- Datum: the screw axis at the leg's top face; x points toward the foot, z up.
- This leg holds one corner of a 650 g quadcopter off the floor, at z = -52. Three others share the load.
- It hangs from a 3 mm tab with a 3.2 mm hole, whose underside is z = 0. A stop on the tab faces it at x = -4.75.
- An airframe arm crosses above it: underside at z = -5.5, 8.4 mm wide there and 9.8 mm higher up. Seen from above, its centreline crosses the x axis at x = 19.2, turned 40° clockwise from x. From 7.4 mm inward of that crossing its flanks flare toward the hub, at R29.
- A battery fills the space below z = -7.5 and inward of x = 9.
- Worst landing: a level 100 mm drop, 0.16 J for each leg.
- It is a wearing part, changed with hand tools.
- 600 a year, plus 600 mirror images.

Two hands at 600 a year each do not justify two mould cavities for a cheap wearing part, so I print it in PA12 powder. It lies on its side, which keeps the bending stress along the layers.

The arm overhead is useful. A notch parallel to it, with its floor at z = -5.5, makes a shoulder that bears under the arm, so the screw holds at most about twice the foot's load. Where the arm flares, though, the notch's wall clears it by only 0.1 mm, and powder printing holds about ±0.3 mm: the top 2 mm of that wall must be cut back by 0.5 mm, which leaves the notch's floor and lower corner as they are. An M3 lock nut sits in a 5.8 mm hexagon trap under a 2.5 mm web.

The shank is 8 mm wide, 4 mm thick at the ankle, and thickens into the shoulder. Just below that, 10 N × 19 mm on 8 × 4.4 mm gives about 8 MPa with the edges rounded. I estimate 61 N in the worst drop, which is about the nylon's breaking stress: no margin, to be tested. An inward push loads the notch instead, so its knee has R5 and the throat below it R4. That knee spans only 2.9 mm of the 8 mm width, though: beside the arm the notch's corner has R0.9, over as little as 1.8 mm of nylon, and is the weak spot.

CAD program (OpenSCAD, mm):

```openscad
// Leg. Its origin is where the screw enters its head; the foot points along +x.
//
// The shank thickens toward the throat. Its shoulder bears under the arm, so the screw only holds the tail of a lever.

$fn = 96;

DECK = 55;  // top of the frame above the floor: 44.5 is left under the frame and its grip pad for the pack and its strap
ROOT_T = 8.5;
TAB_T = 3;
LEG_Y = 10;
PACK_W = 38;  // the bay takes a six-cell pack of up to 1300 mAh, 76 x 38 x 38, lengthwise
PACK_ROOM = 1.5;
GRIP_T = 2;
LEG_W = 8;
LEG_T = 4;
LEG_SPLAY = 5;
LEG_EDGE_R = 0.9;
LEG_H = DECK - TAB_T;
LEG_HEEL = 33.5;
LEG_ANKLE = 36;
LEG_TOE = 42.5;
LEG_BACK = 4.5;
LEG_KNEE = 12;
KNEE_R = 5;
LEG_SHOULDER = 19;
LEG_WAIST = 14;
LEG_HEAD_T = ROOT_T + GRIP_T - TAB_T - 0.2;  // ends 0.2 above the top of the battery
LEG_THROAT = PACK_W / 2 + PACK_ROOM - LEG_Y;
THROAT_R = 4;
NOTCH_AT = 5.9;
NOTCH_ANGLE = 45 - LEG_SPLAY;
NOTCH_H = ROOT_T - TAB_T;  // the arm's keel bears on the floor of this notch
LEG_WEB = 2.5;
NUT_TRAP = 5.8;
STEPS = 16;  // facets per rounded corner
eps = 0.01;

// side view, x and z, with the radius of each corner: negative in a hollow
corners = [
    [[-LEG_BACK, -LEG_HEAD_T], 0],
    [[LEG_THROAT, -LEG_HEAD_T], -THROAT_R],
    [[LEG_HEEL, -LEG_H], 4],
    [[LEG_TOE, -LEG_H], 1.2],
    [[LEG_TOE, LEG_T - LEG_H], 1.2],
    [[LEG_ANKLE, LEG_T - LEG_H], -3],
    [[LEG_SHOULDER, -LEG_WAIST], -20],
    [[LEG_SHOULDER, 0], 0]
];

function polar(r, angle) = r * [cos(angle), sin(angle)];

// arc in the corner b between a and c, moved into the material by inset
function bend(a, b, c, r, inset) =
    let (
        u = b - a,
        v = c - b,
        start = atan2(u.y, u.x) + 90,
        turn = atan2(cross(u, v), u * v),
        n1 = polar(1, start),
        n2 = polar(1, start + turn),
        centre = b + r * (n1 + n2) / (1 + n1 * n2)
    )
    [for (i = [0:STEPS]) centre + polar(inset - r, start + turn * i / STEPS)];

// the back stays in place, so its edges remain sharp
function outline(inset) = [
    [-LEG_BACK, -inset],
    [-LEG_BACK, inset - LEG_HEAD_T],
    for (i = [1:len(corners) - 2])
        each bend(corners[i - 1][0], corners[i][0], corners[i + 1][0], corners[i][1], inset),
    [LEG_SHOULDER - inset, -inset]
];

module blank() {
    rings = [
        for (side = [-1, 1], i = [0:STEPS])
            let (
                a = 90 * (i / STEPS - (side < 0 ? 1 : 0)),
                y = side * (LEG_W / 2 - LEG_EDGE_R) + LEG_EDGE_R * sin(a)
            )
            [for (p = outline(LEG_EDGE_R * (1 - cos(a)))) [p.x, y, p.y]]
    ];
    n = len(rings[0]);
    m = len(rings);
    polyhedron(
        points = [for (ring = rings) each ring],
        faces = [
            [for (i = [n - 1:-1:0]) i],
            for (j = [0:m - 2], i = [0:n - 1])
                let (k = (i + 1) % n)
                each [
                    [j * n + i, j * n + k, (j + 1) * n + k],
                    [j * n + i, (j + 1) * n + k, (j + 1) * n + i]
                ],
            [for (i = [0:n - 1]) (m - 1) * n + i]
        ],
        convexity = 6
    );
}

// rounded rectangle from x = 0 outward
module rounded_out(length, height, r) {
    translate([0, -height / 2])
        offset(r = r) offset(delta = -r)
            square([length, height]);
}

difference() {
    blank();

    // notch for the arm's keel
    translate([NOTCH_AT, LEG_W / 2, 0])
        rotate([90, 0, 90 - NOTCH_ANGLE])
            linear_extrude(6 * LEG_W, center = true)
                rounded_out(3 * LEG_W, 2 * NOTCH_H, LEG_EDGE_R);

    // knee
    rotate([90, 0, 0])
        linear_extrude(2 * LEG_W, center = true)
            translate([LEG_KNEE, 0])
                rounded_out(LEG_SHOULDER, 2 * NOTCH_H, KNEE_R);

    // screw hole
    translate([0, 0, -LEG_WEB - eps])
        cylinder(r = 1.7, h = LEG_WEB + 2 * eps);

    // nut trap
    translate([0, 0, -LEG_WEB - LEG_HEAD_T])
        cylinder(r = NUT_TRAP / 2 / cos(30), h = LEG_HEAD_T, $fn = 6);
}
```
